- Decorative cover that hides a tap valve between the mixer body and its turning handle.
- Datum: the body's front face, on a round boss 30 mm across.
- Valve, from the face outward: M24 x 1 male collar to 5 mm, hexagon 19 mm over its corners to 11 mm, then stop lugs and a turning pin, 16 mm across, to 14.5 mm.
- A 9.94 mm stem turns in the middle.
- The handle's rear face, 27 mm across, turns at 22.5 mm and must not rub.
- No water pressure and no load beyond tightening by hand.
- Bathroom damp and cleaners; polished look.
- Two per mixer, 4,000 a year.

This cover only has to hide and clear what lies inside, so it follows the valve's outline and screws onto the collar that is already there. No fixing shows.

It is turned from CW617N bar, polished and chromed, with the thread masked. The base is 29 mm across, which leaves a 0.5 mm step inside the boss's edge, so a small error of centring does not overhang. From there a curve narrows it to 24 mm at the front.

The length is 22 mm, leaving a 0.5 mm gap to the handle. Inside, 6.5 mm of thread takes the 5 mm collar, so the base reaches the body before the thread runs out. A 20 mm room clears the hexagon's corners by 0.5 mm and reaches past the pin. The 10.5 mm front hole leaves about 0.3 mm round the stem.

CAD program (CadQuery, mm):

```python
"""Shroud."""

import cadquery as cq

FINE = 1
EDGE = 0.5
COLLAR_D = 24
SHROUD_D, SHROUD_END_D, SHROUD_L, SHROUD_CURVE = 29, 24, 22, 60
SHROUD_TAP, SHROUD_ROOM_D, SHROUD_ROOM, SHROUD_BORE = 6.5, 20, 18, 10.5


def step(d, z0, z1):
    """A round step on the Z axis."""
    return cq.Workplane("XY", origin=(0, 0, z0)).circle(d / 2).extrude(z1 - z0)


shroud = (
    cq.Workplane("XZ")
    .moveTo(0, 0)
    .lineTo(SHROUD_D / 2, 0)
    .lineTo(SHROUD_D / 2, SHROUD_TAP)
    .radiusArc((SHROUD_END_D / 2, SHROUD_L), -SHROUD_CURVE)
    .lineTo(0, SHROUD_L)
    .close()
    .revolve(360, (0, 0, 0), (0, 1, 0))
    .faces("<Z")
    .edges()
    .chamfer(EDGE)
    .cut(step(COLLAR_D, 0, SHROUD_TAP))
    .cut(step(COLLAR_D - FINE, 0, SHROUD_TAP + 1.5 * FINE))
    .cut(step(SHROUD_ROOM_D, 0, SHROUD_ROOM))
    .cut(step(SHROUD_BORE, 0, SHROUD_L))
)

result = shroud
```
